- Carries the friction lining of a disc-brake pad and passes the braking force to the caliper. Two per brake, 2,400 a year.
- Datum: midway between two pistons at x = ±24, y = 0; the axle lies at y = -111.5.
- Pistons bear on the back with rings of 28 mm inner and 34.3 mm outer diameter, 13.5 kN in all.
- Clip faces at x = ±49 take the drag of 5.4 kN, at one end or the other. Sprung tongues below them carry the lower corners.
- Two 5 mm pins at (±40.5, 27.5) stop the pad from lifting out. They must take no braking force.
- The rotor's hat turns inside, 81.5 mm in radius.
- The lining is moulded on and must not shear off, hot or wet.

The plate must slide between its end faces yet land on them before it touches a pin. At 97.4 mm wide it has 0.3 mm of play at each end, while the 7 mm pin slots leave 1 mm each way.

It is laser cut from 5 mm S355, which keeps the 5.5 mm slots wider than the plate is thick. The lower corners are cut at 45 degrees to rest on the tongues, and the inner edge follows an 85.5 mm radius, 4 mm clear of the hat.

Two 12 mm holes, countersunk to 16 mm from the back, let the lining flow in and lock. They lie on the pistons' centres, inside the bearing rings, so the pistons press on whole metal. Blasting and phosphating prepare the face for adhesive, and the back is painted. A tab 8 mm wide stands on the top edge.

CAD program (CadQuery, mm):

```python
"""Backing plate."""

import cadquery as cq

AXLE_Y = -111.5
WINDOW_X = 49.5
PISTON_X = 24
PIN_AT = (40.5, 27.5)
CLIP_T = 0.5
PLATE_TOP, TAB_W, TAB_H = 34.3, 8, 1.5
PLATE_T = 5
PIN_SLOT = (7, 5.5)  # long enough that the clips take the braking force, and the pins none
PLATE_PLAY = 0.3
PLATE_BOTTOM = -29
PAD_CORNER = 10.5
PAD_R = 3
KEY_D = 12
KEY_HEAD_D = 16  # the keying holes are countersunk from the back
LINING_IN = 87
LINING_MARGIN = 1.5
PLATE_X = WINDOW_X - CLIP_T - PLATE_PLAY


def both(*points):
    """The points and their twins at the caliper's other end."""
    return [(side * x, y) for side in (1, -1) for x, y in points]


def pad_shape(half_width, bottom, inner_r, thickness):
    """Straight ends that bear on the clips, cut lower corners, and an arc that clears the hat."""
    side = [(half_width - PAD_CORNER, bottom), (half_width, bottom + PAD_CORNER), (half_width, PLATE_TOP)]
    hat = cq.Workplane("XY").center(0, AXLE_Y).circle(inner_r).extrude(thickness)
    return (
        cq.Workplane("XY")
        .polyline(side + [(-x, y) for x, y in side[::-1]])
        .close()
        .extrude(thickness)
        .cut(hat)
    )


tab = (
    cq.Workplane("XY")
    .center(0, PLATE_TOP)
    .rect(TAB_W, 2 * TAB_H)
    .extrude(PLATE_T)
    .edges("|Z")
    .fillet(0.5)
)

plate = (
    pad_shape(PLATE_X, PLATE_BOTTOM, LINING_IN - LINING_MARGIN, PLATE_T)
    .edges("|Z")
    .fillet(PAD_R)
    .union(tab)
    .faces(">Z")
    .workplane(origin=(0, 0, PLATE_T))
    .pushPoints(both(PIN_AT))
    .slot2D(*PIN_SLOT)
    .cutThruAll()
    .faces(">Z")
    .workplane(origin=(0, 0, PLATE_T))
    .pushPoints(both((PISTON_X, 0)))
    .cskHole(KEY_D, KEY_HEAD_D, 90)
)

result = plate
```
